Proximity switches have to tell whether a gripper's piston is at its front or rear end. This part is their target and rides on the piston's tail, which can stand at any angle about its axis. Positions in mm behind the tail's end, piston at its front stop.
- Tail: 3.96 across, with an M2 thread in its end. Its last 0.8 tapers to 3.4. It moves 4.6 rearward.
- Room: 21.6 bore from 0.5 to a rear plate at 8.2.
- Ahead of that room: a plug's face at −1.8, and a circlip from −1.8 to −0.8 whose eyes come within 5.5 of the axis.
- Switches: inductive, 4 across, looking in from the sides through windows at any place along the room.
- The only loads are the piston's starts and stops.
- 1,000 a year, indoors.

Since the tail may stand at any angle, the target is a full disc: its rim looks the same to every switch. Inductive switches sense steel from farther off than brass or aluminium, and a free-cutting grade turns quickly from bar. Zinc plating protects it.

The rim is 21 mm across, 0.3 mm clear of the bore, and 2.2 mm wide. It lies from 0.9 to 3.1 mm behind the tail's end, and from 5.5 to 7.7 mm after the stroke. The two places are 2.4 mm apart, and 0.5 mm remains to the rear plate.

An 8 mm hub reaches forward between the circlip's eyes to a 1.3 mm deep socket that centres the disc on the tail. Less its 0.3 mm chamfer and the tail's 0.8 mm taper, the socket has 0.2 mm of full-width tail to centre on. That is short but enough: the play there is 0.02 mm a side, the rim has 0.3 mm, and the screw clamps the disc square on the tail's end. A 1 mm web takes the M2 screw's clamping. The screw's head sinks into a 4.4 mm counterbore, so it adds no length. Hub, rim and socket are turned in one chucking.

CAD program (CadQuery, mm):

```python
"""Switching disc. z runs rearward from the hub's front face, which lies 1.3 mm ahead of the tail's end."""

import cadquery as cq

EDGE = 0.3
FINE_EDGE = 0.2
M2_CLEAR = 2.4
TAIL_D = 4
DISC_D, DISC_THICKNESS, DISC_HUB_D, DISC_HUB = 21, 2.2, 8, 2.2
DISC_SEAT, DISC_WEB, DISC_BORE_D = 1.3, 1, 4.4

# The target of the proximity switches; at both ends of the stroke its rim stands in the side windows
disc = (
    cq.Workplane("XY")
    .workplane(offset=DISC_HUB)
    .circle(DISC_D / 2)
    .extrude(DISC_THICKNESS)
    .edges("%CIRCLE")
    .chamfer(FINE_EDGE)
)
hub = cq.Workplane("XY").circle(DISC_HUB_D / 2).extrude(DISC_HUB)
disc = (
    disc.union(hub)
    .faces("<Z")
    .workplane(origin=(0, 0, 0))
    .cboreHole(M2_CLEAR, TAIL_D, DISC_SEAT)
    .faces(">Z")
    .workplane(origin=(0, 0, 0))
    .hole(DISC_BORE_D, DISC_HUB + DISC_THICKNESS - DISC_SEAT - DISC_WEB)
    .faces("<Z")
    .edges()
    .chamfer(EDGE)
)

result = disc
```
